A curved steel channel turns on two rollers beside an arm plate, and this part keeps it from wandering sideways. Radii count from the channel's centre, distances from the plate. Inside, the channel spans radii 273 to 318. Its lips, at 2 to 6 mm, leave an opening from 282 to 309, and its web's inner face is at 51. The 47 mm rollers run at radius 295.5, centred 18.7 degrees to one side of the part's middle and 17.3 to the other. Blocks behind the outer lip, 8 mm thick and 9 high, end the travel against the part, with up to 700 N m. Two M8 threads in the plate hold the part, at radius 295.5 and 5 degrees to each side of its middle. It runs dry near cloth; 120 a year.

Running dry beside cloth rules out grease, so the shoe is milled from acetal, which slides on steel without it.

Its section is a T. A neck 24 mm wide passes between the lips, and a head 42 mm wide runs behind them. The head fills the space from lips to web with 0.4 mm of play at each side. Radially it keeps 1.5 mm, so the rollers carry the weight and the shoe only guides.

It spans 19 degrees, about 98 mm, which steadies the channel and still fits between the rollers.

The end blocks strike the head's end face with 700 / 0.3135 = 2.2 kN. On about 57 mm² that is 39 MPa, high for acetal but only at a full-torque stop.

Two bores of 12.1 mm take steel sleeves, so the screws clamp on steel and the plastic can't creep loose. Deep counterbores keep the screw heads below the running face.

The part in CadQuery (millimetres):

```python
"""Guide shoe. Its head runs between the lips and the web, and keeps the cradle on the rollers."""

from math import cos, radians, sin
import cadquery as cq

ARM_OUT = 529
CRADLE_X = 531
CRADLE_W = 54
SEAT_R = 267
BACK_R = 318
BAND_T = 6
WEB_T = 5
LINER_R = SEAT_R + BAND_T
LIP_W, LIP_T = 9, 4
SHOE_HALF = 9.5
SHOE_PITCH = 5
SHOE_PLAY = 0.4
SHOE_SLEEVE_D = 12
SHOE_SLEEVE_L = 20
SHOE_R = (LINER_R + BACK_R) / 2


def polar(radius, angle):
    """A point at that angle from straight down."""
    return radius * sin(radians(angle)), -radius * cos(radians(angle))


def arc_band(inner, outer, angle, z=0):
    """Part of a ring, to that angle on each side of straight down."""
    return (
        cq.Workplane("XY", origin=(0, 0, z))
        .moveTo(*polar(inner, -angle))
        .threePointArc(polar(inner, 0), polar(inner, angle))
        .lineTo(*polar(outer, angle))
        .threePointArc(polar(outer, 0), polar(outer, -angle))
        .close()
    )


SHOE_NECK_L = CRADLE_X - ARM_OUT + LIP_T + SHOE_PLAY
SHOE_L = CRADLE_X - ARM_OUT + CRADLE_W - WEB_T - SHOE_PLAY
SHOE_HOLES = [polar(SHOE_R, side * SHOE_PITCH) for side in (-1, 1)]
SHOE_COUNTERBORE = (17, SHOE_L - SHOE_SLEEVE_L)

neck = arc_band(LINER_R + LIP_W + 1.5, BACK_R - LIP_W - 1.5, SHOE_HALF).extrude(SHOE_NECK_L)
head = arc_band(LINER_R + 1.5, BACK_R - 1.5, SHOE_HALF, SHOE_NECK_L).extrude(SHOE_L - SHOE_NECK_L)

result = (
    neck.union(head)
    .faces(">Z")
    .workplane(origin=(0, 0, SHOE_L))
    .pushPoints(SHOE_HOLES)
    .cboreHole(SHOE_SLEEVE_D + 0.1, *SHOE_COUNTERBORE)
)
```
